An engine stand's post is held back by two ties, and this is the left one, seen from the front. 3,000 a year are needed.

Datum is the point where an M12 bolt meets the post's left side face, which is upright and runs fore and aft. The tie lies on that face. Its lower end lies on the inner face of a square stub, held by another M12 bolt. That bolt meets the stub's face 121 mm to the left of datum, 232 mm to the rear and 492 mm below. The stub's face is upright too, but runs forwards and 6° outwards. Both bolts stand square to their faces. A 24 mm washer bears on the tie at the top, and a nut at the foot.

The tie is pulled with 8.5 kN at the rated load, and 1.5 times that at proof. The workshop is oily and unheated.

It is always in tension, so a flat strap will do: 35 × 6 mm S355 strip, cut, bent at both ends and drilled or punched 13 mm for the bolts. Across a hole it sees 8,500 / (22 × 6) = 64 MPa.

The two faces are neither parallel nor in line with the strap, so the ends are bent about 13° at the top and 15.5° at the foot, on slightly skewed lines. The inside radius is 10 mm.

The bends lie 16 mm from the holes' centres, clear of the washer, by about 2 mm, and of the nut. A longer tab would put the bend further off the line of pull. At 26 mm the lower bend would lie 6.5 mm off, and proof load would give 12,750 × 6.5 / 210 plus 61, about 455 MPa, 28% above the 355 MPa at which S355 yields. At 16 mm it lies 4 mm off: 8,500 × 4 / 210 plus 40 is about 202 MPa. At proof load that becomes 12,750 × 4 / 210 plus 61, about 304 MPa, 14% below yield.

The holes' edges are only about 7.5 mm from the bends, so the holes are made after the bending, which could otherwise draw them out of round.

The ends run 20 mm past the holes and have 3 mm corners. The strap is powder coated.

The part in CadQuery (millimetres):

```python
"""Left brace. A straight strap; its bends are skewed because the stub is splayed and the post is not.

The part lies flat: its origin is at the upper bend, in the middle of the strap, and x runs toward the foot.
The layout is worked out on the stand, with y to the rear and z up from the floor; there the brief's datum is (-25, -307, 607).
"""

from math import degrees, radians, tan
import cadquery as cq

TUBE = 50
STRIP = 6
CORNER = 3  # radius of cut corners
CLEARANCE = 90  # floor to the underside of the tubes
BASE_Z = CLEARANCE + TUBE / 2
STUB_X = 166
SPLAY = 6
BRACE_AT = 48
POST_Y = -307
BRACE_Z, BRACE_W, BRACE_TAB, BRACE_END, BRACE_R = 607, 35, 16, 20, 10
M12_HOLE = 13


def cradle(side, at=0, across=0, up=0):
    """A place on the centre line of one stub, with -y forward along it."""
    stub = cq.Location((side * STUB_X, -TUBE / 2, BASE_Z), (0, 0, side * SPLAY))
    return stub * cq.Location((across, -at, up))


def square_to(vector, other):
    return vector - other * (vector.dot(other) / other.dot(other))


def brace_layout(side):
    """The middle plane of a brace, and in its coordinates the middle plane of each tab, centred on the bolt."""
    seats = [
        cq.Location((side * (TUBE + STRIP) / 2, POST_Y, BRACE_Z)),
        cradle(side, BRACE_AT, -side * (TUBE + STRIP) / 2),
    ]
    seats = [cq.Plane(seat * cq.Location((0, 0, 0), (0, side * 90, 0))) for seat in seats]
    seats = [
        cq.Plane(a.origin, square_to(b.origin - a.origin, a.zDir), a.zDir)
        for a, b in (seats, seats[::-1])
    ]
    top, low = (seat.origin + seat.xDir * BRACE_TAB for seat in seats)
    middle = cq.Plane(top, low - top, square_to(seats[0].zDir + seats[1].zDir, low - top))
    return middle, [cq.Plane(middle.location.inverse * seat.location) for seat in seats]


def brace_bend(tab):
    """The bend that leads to a tab: the plane where it starts (z outward), two points on its axis and its angle."""
    z, radius = cq.Vector(0, 0, 1), BRACE_R + STRIP / 2
    line, angle = z.cross(tab.zDir).normalized(), degrees(z.getAngle(tab.zDir))
    lift = 1 if tab.origin.z > 0 else -1
    out = z.cross(line) * lift
    start = tab.origin + tab.xDir * BRACE_TAB - out * (radius * tan(radians(angle / 2)))
    centre = start + z * (lift * radius)
    return cq.Plane(start, line, out), (centre, centre + line), angle


side = -1
BEYOND = 4 * BRACE_Z  # size of the blocks that trim the strap

part = cq.Workplane("XY").box(2 * BRACE_Z, BRACE_W, STRIP)
for tab in brace_layout(side)[1]:
    start, axis, angle = brace_bend(tab)
    part = part.cut(cq.Workplane(start).rect(BEYOND, BEYOND).extrude(BEYOND))
    root = part.faces(cq.selectors.DirectionMinMaxSelector(start.zDir)).val()
    bend = cq.Solid.revolve(root, angle, *axis)
    # The flat reaches past the strap's end, where it is trimmed
    flat = cq.Solid.extrudeLinear(root.rotate(*axis, angle), tab.xDir * (-3 * BRACE_TAB))
    end = cq.Plane(tab.origin - tab.xDir * BRACE_END, tab.zDir, tab.xDir)
    part = (
        part.union(bend)
        .union(flat)
        .cut(cq.Workplane(end).rect(BEYOND, BEYOND).extrude(-BEYOND))
    )
    part = (
        part.faces(cq.selectors.DirectionMinMaxSelector(tab.xDir, False))
        .edges(cq.selectors.ParallelDirSelector(tab.zDir))
        .fillet(CORNER)
    )
    part = part.cut(cq.Workplane(tab).circle(M12_HOLE / 2).extrude(STRIP, both=True))

result = part
```
